A prosthetic hand's wrist is turned by hand and must click every 15°, giving way at about 3 N m; this ring is the sprung half of that ratchet, and 1,000 are needed a year. Heights are from the top face of the fixed ring below it, in which eight 2.5 mm steel balls sit at 45° on an 18.5 mm radius, standing 0.8 mm proud. The ring slides on a 32.9 mm barrel with two opposite keyways, 3 mm wide with their floors 15.3 mm from the axis and lying midway between two balls' clicks. Two nested wave springs, 39.6 by 33.2 mm, press it down with 140 N from a 39.5 mm shoulder 4.4 mm up; they need 2.4 mm of height and cover from dust. Nothing may reach beyond 43 mm diameter, and sweat may get in.

Fifteen-degree steps mean 24 flutes, and since the balls stand at 45° all eight drop in together, with 140 / 8 = 17.5 N each. The flutes are 120° wide and 0.85 mm deep, so their flanks are ramps of 30° that the balls can climb. Ball contacts would dent soft metal, so the ring is stainless 420, turned, milled and hardened to 50 HRC.

The web is 1.85 mm thick and keeps 1 mm under each flute. Two keys, 2.9 mm wide, take the torque: 3 N m over two keys at 16 mm is 94 N each, about 76 MPa on what the nearest flutes leave of their flanks. The bore is relieved beside each key so that an end mill can cut the flanks square. The flutes start 7.5° from the keys.

Above the web a skirt of 40 mm bore and 41.6 mm outside surrounds the springs and just overlaps the shoulder, which keeps dirt off them.

The model, in FreeCAD:

```python
"""Index ring. It slides on the barrel's keyways; its skirt covers the springs. Z runs up, and the top face of the fixed ring lies at Z = 15."""

import math
import FreeCAD as App
import Part
from FreeCAD import Vector

BARREL_D = 32.9
INDEX_RING, INDEX_FLOOR = [(41.6, 15.15, 19.5)], 17
FLUTES, FLUTE_ANGLE, FLUTE_DEPTH = 24, 120, 0.85
FLUTE_START = 180 / FLUTES  # the keys lie between two flutes
KEYWAY_R = 15.3
KEY_W = 2.9
KEY_RELIEF = 2.5
INDEX_BORE, INDEX_RING_BORE = BARREL_D + 0.3, [(2 * KEYWAY_R + 0.5, INDEX_RING[0][1], INDEX_FLOOR), (40, INDEX_FLOOR, INDEX_RING[0][2])]


def contour(steps, edge):
    """Points (radius, z) along steps, with a chamfer at both ends; a negative edge opens a bore's mouths."""
    points = [(d / 2, z) for d, *span in steps for z in span]
    (r0, z0), (r1, z1) = points[0], points[-1]
    return [(r0 - edge, z0), (r0, z0 + abs(edge)), *points[1:-1], (r1, z1 - abs(edge)), (r1 - edge, z1)]


def half_section(steps, bore, edge, mouth):
    """Half the section of a round piece; bore is steps that go right through."""
    return profile(contour(steps, edge) + contour(bore, -mouth)[::-1])


def profile(points):
    """A face through points (radius, z), to be revolved about Z."""
    corners = [Vector(r, 0, z) for r, z in points]
    return Part.Face(Part.makePolygon(corners + corners[:1]))


def index_bore():
    """The index ring's bore with its two keys, relieved for the cutter."""
    bore = Part.makeCylinder(INDEX_BORE / 2, INDEX_FLOOR)
    bore = bore.cut(Part.makeBox(2 * INDEX_BORE, KEY_W, INDEX_FLOOR, Vector(-INDEX_BORE, -KEY_W / 2, 0)))
    x, r = INDEX_BORE / 2, KEY_RELIEF / 2
    slot = Part.Wire([
        Part.LineSegment(Vector(-x, -r, 0), Vector(x, -r, 0)).toShape(),
        Part.Arc(Vector(x, -r, 0), Vector(x + r, 0, 0), Vector(x, r, 0)).toShape(),
        Part.LineSegment(Vector(x, r, 0), Vector(-x, r, 0)).toShape(),
        Part.Arc(Vector(-x, r, 0), Vector(-x - r, 0, 0), Vector(-x, -r, 0)).toShape(),
    ])
    relief = Part.Face(slot).extrude(Vector(0, 0, INDEX_FLOOR))
    y = (KEY_W + KEY_RELIEF) / 2
    return bore.multiFuse([relief.translated(Vector(0, -y, 0)), relief.translated(Vector(0, y, 0))]).removeSplitter()


half = FLUTE_DEPTH * math.tan(math.radians(FLUTE_ANGLE / 2))
x, z = KEYWAY_R - 1, INDEX_RING[0][1]
triangle = Part.makePolygon([Vector(x, -half, z), Vector(x, half, z), Vector(x, 0, z + FLUTE_DEPTH), Vector(x, -half, z)])
flute = Part.Face(triangle).extrude(Vector(8, 0, 0))

index = half_section(INDEX_RING, INDEX_RING_BORE, 0.1, 0.1).revolve(Vector(0, 0, 0), Vector(0, 0, 1), 360)
index = index.cut(index_bore()).removeSplitter()
for i in range(FLUTES):
    index = index.cut(flute.rotated(Vector(0, 0, 0), Vector(0, 0, 1), FLUTE_START + i * 360 / FLUTES))

result = index.removeSplitter()
Part.show(result)
```
